Four screws hold a motor together from front to rear: 40,000 a year. Take the floor of the front counterbore as zero.

The counterbore is 13.5 mm wide and 9 mm deep, and nothing may stand out of it. A lock washer 1.6 mm thick, 6.1 mm bore, lies on its floor. From there a 6.6 mm hole runs through casting and steel core to 175 mm. An M6 thread in die-cast aluminium follows, full to 188 mm, and the hole ends at 190 mm. The core's length varies by 0.3 mm either way.

The joints must carry the motor's 20 N m by friction, which with a threefold margin asks about 3 kN from each screw. Tightening is from the front, with a hexagon key.

The usual M6 range ends far short of this length, so the screw is headed from 23MnB4 wire, thread rolled, and hardened to class 8.8.

Length under the head is 186 mm. With the washer, the tip reaches 184.4 mm: 9.4 mm of thread in the aluminium, about one and a half diameters, and well short of the hole's end if the core comes out 0.3 mm short.

The socket head is 10 mm wide and 6 mm high. On its washer it ends 1.4 mm below the counterbore's rim.

Only the last 24 mm are threaded. The shank stays at the 5.35 mm rolling diameter, so it needs no reducing and clears the 6.6 mm hole. Tightened to 5 N m, the screw pulls about 4.2 kN, or some 210 MPa in the thread, its weakest section. It stretches some 0.16 mm, which keeps the clamp if the joints settle a little.

The part in FreeCAD (millimetres):

```python
"""Tie screw. Longer than any stock M6, so it is headed: an ISO 4762 head, and the shank at the rolling diameter.

z = 0 is under the head, a washer's 1.6 in front of the counterbore's floor; the tip points to -Z, the motor's rear.
"""

import math

import FreeCAD as App
import Part
from FreeCAD import Vector

TIE_L, TIE_SHANK, TIE_THREAD_L = 186, 5.35, 24
SCREWS = {3: (5.5, 2.5, 2.5), 4: (7, 3, 3.3), 6: (10, 5, 5)}


def half_section(*corners):
    """A face to revolve about Z, through corners (r, z)."""
    points = [Vector(r, 0, z) for r, z in corners]
    return Part.Face(Part.makePolygon(points + points[:1]))


def make_screw(d, length, shank, thread_length):
    """ISO 4762, with a reduced shank between the head and the thread."""
    head, socket, _ = SCREWS[d]
    edge = d / 10
    screw = half_section(
        (0, -length), (d / 2 - edge, -length), (d / 2, edge - length), (d / 2, thread_length - length),
        (shank / 2, thread_length - length), (shank / 2, 0),
        (head / 2, 0), (head / 2, d - edge), (head / 2 - edge, d), (0, d),
    ).revolve(Vector(0, 0, 0), Vector(0, 0, 1), 360)

    radius = socket / 2 / math.cos(math.radians(30))
    corners = [
        Vector(radius * math.cos(math.radians(60 * i)), radius * math.sin(math.radians(60 * i)), d)
        for i in range(6)
    ]
    hexagon = Part.Face(Part.makePolygon(corners + corners[:1]))
    return screw.cut(hexagon.extrude(Vector(0, 0, -0.55 * d)))


result = make_screw(6, TIE_L, TIE_SHANK, TIE_THREAD_L)
Part.show(result)
```
